Each actuator has two of these pistons, facing each other, so we need 6,000 a year. Air drives them apart and together, and each turns the central pinion by a rack.

- Bore: 100 mm, sealed by an O-ring of 3.5 mm cord and guided by a ring 5.8 mm wide and 1.5 mm thick.
- Pinion: module 2.5, 18 teeth, 20°, 44 mm face, its axis square to the bore and crossing it.
- Travel: 35.3 mm, plus 2 mm over at each end. With the valve shut, the inner faces lie 44 mm either side of the pinion's axis.
- An acetal pad, 40 x 18 mm with two 4 mm pegs 24 mm apart, slides on the bore behind the rack.
- Hand drive, on one of the two: an M8 rod on the bore's axis, its shoulder 51 mm from the pinion's axis when shut.

Air at 8 bar pushes with 6.3 kN; the rod can pull or push with 7.6 kN. The bore is greased. The whole valve must stay light enough for one fitter.

6,000 a year pay for a pressure die, and the die can form the rack's teeth as well. A380 fills thin walls and is light. Only the ring grooves and the M8 hole are machined.

- **Rack:** it runs 83.3 mm back from the crown, past the pinion, and stops 4.7 mm short of the other piston when shut. At full over-travel 0.8 mm is left.
- **Teeth:** if one takes all of the rod's force, 7,600 / (44 × 2.5 × 0.48) = 144 MPa. A380 yields at about 160.
- **Section:** a 46 mm wide toothed head, a 7 mm web and a 22 mm foot. This is stiff without a thick mass that would cast porous. Gussets spread its load over the crown.
- **Side thrust:** a flat on the rack's back, with two peg seats, carries the acetal pad, so aluminium never rubs on the bore.
- **Crown:** 99 mm across and 6.5 mm thick, with six ribs.
- **Rod boss:** its hole is blind, so no air leaks through. Both pistons have it and share one die.

The model, in CadQuery:

```python
"""Piston. Z is the bore's axis, with the inner face at Z = 0 and the outer side up; the rack hangs down on the -X side.

With the valve shut, the pinion's axis lies along Y at Z = -44.
"""

import math
import cadquery as cq

BORE_R = 50
MODULE = 2.5
TEETH = 18
PRESSURE_ANGLE = math.radians(20)
PITCH_R, RACK_PITCH = MODULE * TEETH / 2, MODULE * math.pi
BAND_W = 6
BAND_T = 1.5
PISTON_X, PISTON_L, PISTON_R, PISTON_SEAL, PISTON_BAND, BOSS_FACE = 44, 18, 49.5, (2, 6.6, 47.1), 8.5, 7
CROWN_T = 6.5
RACK_HALF = 23
RACK_END = -5 * RACK_PITCH
RACK_BACK = 46.5
GUIDE_X = -17
PEG_X = 12
ROD_THREAD = 13
ROD_SIZE, ROD_PITCH = 8, 1.25


def outline(corners):
    """A sketch from corners (u, v), or (u, v, radius) where they are rounded."""
    sketch = cq.Sketch().polygon([c[:2] for c in corners + corners[:1]])
    for u, v, radius in (c for c in corners if len(c) == 3):
        sketch.reset().vertices(cq.selectors.NearestToPointSelector((u, v, 0))).fillet(radius)
    return sketch.reset()


def turned(profile):
    """Revolves corners (radius, height) about Z."""
    return cq.Workplane("XZ").placeSketch(outline(profile)).revolve(360, (0, 0, 0), (0, 1, 0))


def rounded(length, width, radius):
    return cq.Workplane().rect(length - 2 * radius, width - 2 * radius).offset2D(radius).val()


def tapered(sketch, depth, taper):
    """Draws a sketch down from XY, its sides leaning inwards by the taper."""
    solids = []
    for face in sketch:
        top = face.outerWire()
        bottom = top.offset2D(-depth * math.tan(math.radians(taper)), "intersection")[0]
        solids.append(cq.Solid.makeLoft([top, bottom.moved(cq.Location((0, 0, -depth)))]))
    return cq.Workplane(obj=cq.Compound.makeCompound(solids))


def both_sides(half):
    return half + [(r, -z, *more) for r, z, *more in reversed(half)]


# radius of the floor, height, width
PISTON_GROOVES = [(PISTON_SEAL[2], PISTON_SEAL[0], PISTON_SEAL[1] - PISTON_SEAL[0]), (BORE_R - BAND_T, PISTON_BAND, BAND_W)]
RACK_GAPS = [k * RACK_PITCH - PISTON_X for k in range(-5, 3)]

tip, root, lean = MODULE - PITCH_R, -PITCH_R - 1.25 * MODULE, math.tan(PRESSURE_ANGLE)
wide, narrow = RACK_PITCH / 4 + MODULE * lean, RACK_PITCH / 4 - 1.25 * MODULE * lean
teeth = [p for z in RACK_GAPS for p in ((tip, z - wide), (root, z - narrow, 0.7), (root, z + narrow, 0.7), (tip, z + wide))]

# gussets: they spread the rack's load over the crown
ribs = (
    cq.Sketch()
    .push([(-4, s * (RACK_HALF - 3)) for s in (1, -1)])
    .face(rounded(42, 7, 2))
    .push([(-12.5, 0)])
    .face(rounded(17, 8, 2))
    .push([(-27, s * 29) for s in (1, -1)])
    .face(rounded(7, 18, 2))
    .reset()
    .clean()
)
side = (
    cq.Workplane("XZ")
    .polyline([(-32, 0), (-32, -24), (-19, -24), (-15, -17), (-4, -12), (17, -4), (17, 0)])
    .close()
    .extrude(40, both=True)
)
front = (
    cq.Workplane("YZ")
    .polyline([(-38, 0), (-38, -3), (-RACK_HALF - 1, -24), (RACK_HALF + 1, -24), (38, -3), (38, 0)])
    .close()
    .extrude(40, both=True)
)
gussets = tapered(ribs, 24, 1.5).intersect(side).intersect(front)

# the rack
beam = [(-19, RACK_HALF, 1.5), (-32.5, RACK_HALF, 2), (-32.5, 3.5, 1), (-42, 3.5, 1), (-42, 11, 2), (-RACK_BACK - 1.1, 11, 2)]
gaps = outline([*teeth[:-1], (tip + 3, teeth[-1][1] + 3 * lean), (tip + 3, teeth[0][1])])
back = (
    cq.Workplane("XZ")
    .polyline([(-RACK_BACK, -90), (-RACK_BACK, -36), (-RACK_BACK - 2, -35), (-RACK_BACK - 2, -90)])
    .close()
    .extrude(25, both=True)
)
piston = (
    tapered(outline(both_sides(beam)), PISTON_X - RACK_END, 0.7)
    .cut(cq.Workplane("XZ").placeSketch(gaps).extrude(25, both=True))
    .cut(back)
)

# the crown
crown = turned([(0, -14), (8, -14, 3), (8.7, 0, 1), (PISTON_R, 0), (PISTON_R, PISTON_L - 0.5), (PISTON_R - 0.5, PISTON_L), (43.5, PISTON_L), (42.8, CROWN_T, 2), (10, CROWN_T), (9, BOSS_FACE), (0, BOSS_FACE)])
crown_ribs = (
    cq.Workplane("XY", origin=(0, 0, CROWN_T))
    .polarArray(32.5, 0, 360, 6)
    .slot2D(25, 4)
    .extrude(10, taper=3)
)
piston = piston.union(crown).union(gussets).union(crown_ribs)

# a pocket in the root of the rack
pocket = cq.Sketch().push([(-26, 0)]).slot(35 - 7, 7, angle=90).reset()
piston = piston.cut(tapered(pocket, PISTON_L + 21, 2.5).translate((0, 0, PISTON_L)))

for s in (1, -1):  # seats for the guide's pegs
    seat = cq.Solid.makeCone(2.1, 1.9, 3, cq.Vector(-RACK_BACK, 0, GUIDE_X - PISTON_X + s * PEG_X), cq.Vector(1, 0, 0))
    piston = piston.cut(cq.Workplane(obj=seat))

for floor, z, width in PISTON_GROOVES:
    piston = piston.cut(cq.Workplane("XY", origin=(0, 0, z)).circle(PISTON_R + 1).circle(floor).extrude(width))

# the rod's hole with its drill point, and the thread at the major diameter
drill_r = round(ROD_SIZE - ROD_PITCH + 0.01, 1) / 2
thread_end = BOSS_FACE - ROD_THREAD - 2
drill_end = thread_end - 2 * ROD_PITCH
piston = piston.cut(
    turned([(0, BOSS_FACE), (ROD_SIZE / 2, BOSS_FACE), (ROD_SIZE / 2, thread_end), (drill_r, thread_end), (drill_r, drill_end), (0, drill_end - 0.6 * drill_r)])
)

result = piston
```
